Two rockers on this shaft open and close a circuit breaker. They turn by 12°, for 10,000 operations. The datum is the middle between two frame cheeks, with x to the right.

- Cheeks: 8 mm thick, inner faces at x ±153.
- Flanged bronze bushes come with bores of 20, 25 and 30 mm, outside 26, 32 and 38 mm, shank 8 mm, flange 3 mm. The left one is pressed in from inside, the right one from outside.
- Rockers: 10 mm thick, at x −149.8 to −139.8 and 129.8 to 139.8, bored to suit and fixed to the shaft. A welded bar already joins them.
- The shaft can only be pushed in from the right, through the bare hole of the right cheek.
- Load with the breaker closed: 3.8 kN at the left rocker, 8.6 kN at the right one.
- End play under 0.5 mm.
- Needed: 800 a year.

Since the shaft enters from the right with the rockers in place, each seat must pass the bores that lie ahead of the next. The diameters therefore grow from left to right: a 25 mm journal, rocker seats of 26 and 28 mm, and a 30 mm journal. Each rocker meets its seat only at the end of the push, and the seats are 0.06 mm over their bores.

Beside the right rocker is a 36 mm collar. It passes the cheek's 38 mm hole, and then runs against the bush that is pressed in after it. The left rocker runs against the other bush, with 0.2 mm at each end.

The right bush carries about 8.0 kN, 24 mm from the middle of its rocker. That is 191 N·m, or about 110 MPa where the shaft narrows to 26 mm beside that rocker, modest for C45. The shaft is turned from bar and zinc plated, except where it must fit.

CAD program (OpenSCAD, mm):

```openscad
// Main shaft. Both rocker seats are knurled. Its collar passes the right cheek, and runs against the bush that is pressed in after it.

$fn = 96;

PRESS = 0.06;
RUN = 0.05;
BUSH_FLANGE = 3;
CHEEK_X = 153;
CHEEK_T = 8;
JOURNALS = [25, 30];
ROCKER_BORES = [26, 28];
ROCKER_T = 10;
ROCKER_FACE = CHEEK_X - BUSH_FLANGE - 0.2;
LATCH_FACE = ROCKER_FACE - 10;  // the right rocker stands in from its cheek, to leave room for a roller that it carries on that side

// Profile points of a shaft from its end, by each diameter and the place where it stops; each new largest diameter begins with a lead-in.
function stepped(start, seats, last = 0, i = 0) =
    i == len(seats) ? [] :
    let (d = seats[i][0], stop = seats[i][1])
    [
        if (d > last + 1.5) [d / 2 - 0.3, start],
        [d / 2, start + (d > last ? sign(stop - start) : 0)],
        [d / 2, stop],
        each stepped(stop, seats, max(d, last), i + 1)
    ];

function reversed(points) = [for (i = [len(points) - 1 : -1 : 0]) points[i]];

// Revolves a skin of [radius, place along the axis] about X.
module shaft(skin) {
    rotate([0, 90, 0])
        rotate_extrude()
            polygon([[0, skin[0][1]], each skin, [0, skin[len(skin) - 1][1]]]);
}

CHEEK_FACE = CHEEK_X + CHEEK_T;
COLLAR_FACE = CHEEK_X - 0.2;
MAIN_SHAFT_SKIN = stepped(-CHEEK_FACE, [
    [JOURNALS[0] - RUN, -ROCKER_FACE],
    [ROCKER_BORES[0] + PRESS, LATCH_FACE - ROCKER_T],
    [ROCKER_BORES[1] + PRESS, LATCH_FACE],
    [36, COLLAR_FACE]
]);
MAIN_SHAFT_END = stepped(CHEEK_FACE + BUSH_FLANGE, [[JOURNALS[1] - RUN, COLLAR_FACE]]);

shaft(concat(MAIN_SHAFT_SKIN, reversed(MAIN_SHAFT_END)));
```
